On a driverless truck the steered drive unit turns 120° each way, and one part turning with it must trip the home switch at 0° and hit a fixed stop just past either end of the range. It sits on the motor's flange, 164 across with M8 holes on a 145 circle at ±45°, round a motor body of 124 that is already standing; measured from the steering axis and the flange's top face, the switch looks up from radius 145 at 0°, 9 below, and stop pins of 20 stand at radius 145 and ±133°, up to 9 above. Springs pass 159 from the axis, the steering can push with 540 N m, and we build 200 a year.

A single flat piece can be both flag and stop. It is 8 mm S355, laser-cut and drilled, and lies within the pins' height.

The flag is 24 wide. It meets a pin when their centre lines are 12 + 10 = 22 apart, which at radius 145 is 8.7°. The stop therefore comes at 124.3°, 4.3° past the range. The flag ends at 157: 12 beyond the switch's window, and still 2 short of the springs.

At the stop, 540 N m is 3.8 kN at the pin. Where the flag starts to widen, 31 further in, that bends it at 3800 x 31 / 768 = 153 MPa, less than half of yield. Further in it spreads to 132 wide to reach both screws.

The inner edge is an arc of 126 that embraces less than half the motor, so the arm slides on from the side with the motor in place.

The model, in FreeCAD:

```python
"""Stop arm."""

import math
import FreeCAD as App
import Part
from FreeCAD import Vector

MOTOR_D = 124
MOTOR_PCD = 145
STOP_R = 145
STOP_ARM_T = 8
SIDES = (-1, 1)


def sin(angle):
    return math.sin(math.radians(angle))


def cos(angle):
    return math.cos(math.radians(angle))


def outline(*corners):
    """A polygon; the third number rounds that corner."""
    points = [Vector(x, y, 0) for x, y, radius in corners]
    arcs = []
    for i, (x, y, radius) in enumerate(corners):
        corner = points[i]
        back = (points[i - 1] - corner).normalize()
        ahead = (points[(i + 1) % len(points)] - corner).normalize()
        half = back.getAngle(ahead) / 2
        setback = radius / math.tan(half)
        inward = (back + ahead).normalize()
        arcs.append((
            corner + back * setback,
            corner + inward * (radius / math.sin(half) - radius),
            corner + ahead * setback,
        ))
    edges = []
    for i, (start, middle, end) in enumerate(arcs):
        edges.append(Part.LineSegment(arcs[i - 1][2], start).toShape())
        edges.append(Part.Arc(start, middle, end).toShape())
    return Part.Face(Part.Wire(edges))


def holes(d, *spots):
    return [Part.makeCylinder(d / 2, STOP_ARM_T + 2, Vector(x, y, -1)) for x, y in spots]


def make_stop_arm():
    """Turns with the drive unit: flag of the home switch, and meets the stop pins just past the range."""
    arm = outline(
        (34, -66, 3), (66, -66, 10), (105, -12, 15), (STOP_R + 12, -12, 3),
        (STOP_R + 12, 12, 3), (105, 12, 15), (66, 66, 10), (34, 66, 3),
    ).extrude(Vector(0, 0, STOP_ARM_T))
    cutters = holes(MOTOR_D + 2, (0, 0))
    cutters += holes(9, *[(MOTOR_PCD / 2 * cos(45), s * MOTOR_PCD / 2 * sin(45)) for s in SIDES])
    for cutter in cutters:
        arm = arm.cut(cutter)
    return arm


result = make_stop_arm()
Part.show(result)
```
